Housing of a hand tool that turns two latch keys on a wafer pod's door. It encloses the linkage and carries both handles. Datum: middle of the front face.

- Front cover 310 x 50 mm, on eight M3 screws at x ±50 and ±150, y ±20, reaching 6 mm in.
- Key axes at (±129, 8.5). Cranks and link sweep 27.2 mm below each axis, 11 mm above it and 21 mm to either side, and reach 9.85 mm deep. Between the keys the link needs y -14.7 to 2.5.
- Left key: rear bearing 21 x 5 mm, starting 10.5 mm deep, 400 N. Right key: a 14 mm shaft passes through.
- From each axis: 6 mm stop pins at (±16.5, 6), 533 N each, acting 6.7 mm deep, their ends also held 2.75 mm in the front cover and 6.75 mm in the parts behind; M4 screws from behind at (±16.5, -4) and (±16.5, -22), up to 270 N pull each.
- An 8 mm plunger passes through at (129, -8.5).
- At most 200 g. Wiped with isopropanol.
- 200 a year.

The mass limit settles the material. The part comes to about 175 cm³, which is 470 g in aluminium and 160 g in polypropylene. Polypropylene also bears isopropanol. At 200 a year I mill it from sheet.

It is 17 mm thick. A pocket 10.5 mm deep clears the cranks by 0.65 mm and leaves a 6.5 mm floor. That floor takes 6 mm threaded inserts for the M4 screws, and the 5 mm bearing with a 1.5 mm lip behind it. The floor alone could not hold a stop pin: 533 N over 6 x 6.5 mm is 14 MPa, but the force acts 7.1 mm in front of the floor's middle, and that tilt adds 6 x 533 x 7.1 / (6 x 6.5²) = 90 MPa, where polypropylene yields at about 30 MPa. So the pin needs the front cover to hold its other end, 9.6 mm from the force. The floor then takes 533 x 9.6 / 16.7 = 306 N, which is 8 MPa, even without help from the parts behind.

The pocket is a 44 x 40.5 mm bay round each crank, joined by a channel 21 mm wide. The bays' corners have a 12 mm radius, which suits a cutter and leaves at least 1.9 mm of wall round the corner insert holes. Polypropylene gives way easily, so the bearing seat and pin holes are 0.1 mm undersize for the press fit.

CAD program (OpenSCAD, mm):

```openscad
// Body.

$fn = 96;

LENGTH = 310;
HEIGHT = 50;
CORNER_R = 7;
EDGE = 0.3;
BODY_T = 17;
SCREW_PITCH = 100;
SCREW_ROWS = 40;
INSERT_HOLE = 4;
INSERT_DEEP = 8;
KEY_X = 129;
KEY_Y = 8.5;
REAR_D = 21;
REAR_RELIEF = 18;
PRESS_IN_PP = 0.1;
IDLER_SEAT = REAR_D - PRESS_IN_PP;
BEARING_W = 5;
BODY_POCKET = 10.5;
BAY_W = 44;
BAY_H = 40.5;
BAY_R = 12;
BAY_Y = 0.25;
CHANNEL_W = 21;
CHANNEL_Y = -5.7;
FLANK = 3;
STOP_D = 6;
STOP_X = 16.5;
STOP_Y = FLANK + STOP_D / 2;
STOP_SEAT = STOP_D - PRESS_IN_PP;
DETENT_R = 17;
PLUNGER_CLEAR = 8.5;
PAD_ROWS = [-4, -22];
PAD_INSERT_HOLE = 5;
IDLER = [-KEY_X, KEY_Y];
DRIVE = [KEY_X, KEY_Y];
SCREWS = [for (j = [-0.5, 0.5], i = [-1.5, -0.5, 0.5, 1.5]) [i * SCREW_PITCH, j * SCREW_ROWS]];
STOPS = [[-STOP_X, STOP_Y], [STOP_X, STOP_Y]];
PAD_SCREWS = [for (x = [-STOP_X, STOP_X], y = PAD_ROWS) [x, y]];
PLUNGER = [0, -DETENT_R];
eps = 0.01;

function around(spots, axes = [IDLER, DRIVE]) = [for (a = axes, s = spots) a + s];

module on(z, points) {
    for (p = points)
        translate([p[0], p[1], z])
            children();
}

// Hole down from z = 0, open at the top
module hole(d, depth) {
    translate([0, 0, -depth])
        cylinder(d = d, h = depth + eps);
}

// Hole from the pocket floor out through the bottom
module through_hole(d) {
    hole(d, BODY_T - BODY_POCKET + eps);
}

// Rounded bar with a chamfered bottom edge
module bar() {
    hull()
        for (x = [-1, 1], y = [-1, 1])
            translate([x * (LENGTH / 2 - CORNER_R), y * (HEIGHT / 2 - CORNER_R), -BODY_T]) {
                cylinder(r1 = CORNER_R - EDGE, r2 = CORNER_R, h = EDGE);
                translate([0, 0, EDGE])
                    cylinder(r = CORNER_R, h = BODY_T - EDGE);
            }
}

// A bay for each crank and a channel for the link
module pocket_outline() {
    for (x = [-KEY_X, KEY_X])
        translate([x, BAY_Y])
            offset(r = BAY_R)
                square([BAY_W - 2 * BAY_R, BAY_H - 2 * BAY_R], center = true);
    translate([0, CHANNEL_Y])
        square([2 * KEY_X, CHANNEL_W], center = true);
}

difference() {
    bar();
    // Pocket and all holes
    translate([0, 0, -BODY_POCKET])
        linear_extrude(BODY_POCKET + eps)
            pocket_outline();
    on(0, SCREWS)
        hole(INSERT_HOLE, INSERT_DEEP);
    on(-BODY_POCKET, [IDLER]) {
        through_hole(REAR_RELIEF);
        hole(IDLER_SEAT, BEARING_W);
    }
    on(-BODY_POCKET, [DRIVE])
        through_hole(REAR_RELIEF);
    on(-BODY_POCKET, around(STOPS))
        through_hole(STOP_SEAT);
    on(-BODY_POCKET, around(PAD_SCREWS))
        through_hole(PAD_INSERT_HOLE);
    on(-BODY_POCKET, around([PLUNGER], [DRIVE]))
        through_hole(PLUNGER_CLEAR);
}
```
